A drone's avionics sit above its power board in a sealed plastic tub. They need a carrier that also takes up their heat, about 10 W, with 40 °C outside.

Positions are from the tub's centre, x across and y to the rear, in mm:

- Four M3 standoffs at (±68, ±40), 50 mm above the tub's floor.
- On top, in the middle: flight controller, 54 × 72, 90 g, on a self-adhesive gel pad.
- On top: two units of 44 × 64, about 60 g each, centred at (±52, 0), with M3 threads at y = ±14.
- Underneath: power unit, 56 × 36, 50 g, centred at (0, −54), with M3 threads at x = ±14.
- The tub is 156 square inside, with its corners cut off at 45°, 94 from the centre. Cables need 25 mm free in front and behind, except at the power unit.
- Load: 8 N in a full-thrust climb with the water tank empty.

One per aircraft, 1,000 a year.

All units fix to one level, so a flat sheet is enough: 1.5 mm 5052-H32, laser cut and anodised black. Aluminium spreads the heat from the gel pad and the screwed cases, and the black surface radiates it to the tub. An 8 N load on four standoffs asks little of the thickness.

The main rectangle is 150 × 92 mm. That takes in the standoffs and the upper units, and leaves 32 mm to the tub's walls in front and behind for cables. The power unit's screws lie at y = −54, outside that rectangle. A 44 mm wide tongue runs out to y = −66 to hold them, and the cables pass on both sides of it.

All ten holes are 3.4 mm, for M3. Corners have a 4 mm radius, so that no cable rubs on a sharp one.

CAD program (build123d, mm):

```python
"""Shelf."""

from build123d import *

CLEAR = {3: 3.4, 4: 4.5, 5: 5.5, 6: 6.6}  # clearance holes by screw size
BOARD_HOLES = (46, 21)
MODULES = {"Power module": (0, -54, 56, 36, 16), "Radio link": (52, 0, 44, 64, 15), "RTK receiver": (-52, 0, 44, 64, 15)}  # x, y, length, width, height; the first hangs under the shelf
MODULE_SCREW = 14
SHELF = (150, 92)
SHELF_T = 1.5
SHELF_HOLES = (68, 40)
CORNERS = [(1, 1), (-1, -1), (-1, 1), (1, -1)]  # signs of x and y
BOARD_POSTS, SHELF_POSTS = ([(sx * x, sy * y) for sx, sy in CORNERS] for x, y in (BOARD_HOLES, SHELF_HOLES))
MODULE_SCREWS = [(x + dx * (length > width), y + dx * (length < width)) for x, y, length, width, _ in MODULES.values() for dx in (-MODULE_SCREW, MODULE_SCREW)]


def shelf_outline():
    """Cables pass in front of it and behind it."""
    x, y, length, width, _ = MODULES["Power module"]
    with BuildSketch() as plan:
        Rectangle(*SHELF)
        with Locations((x, y)):
            Rectangle(length - 12, width - 12)
        fillet(plan.vertices(), 4)
        with Locations(*SHELF_POSTS, *MODULE_SCREWS):
            Circle(CLEAR[3] / 2, mode=Mode.SUBTRACT)
    return plan.sketch


with BuildPart() as shelf:
    extrude(shelf_outline(), amount=SHELF_T)

result = shelf.part
```
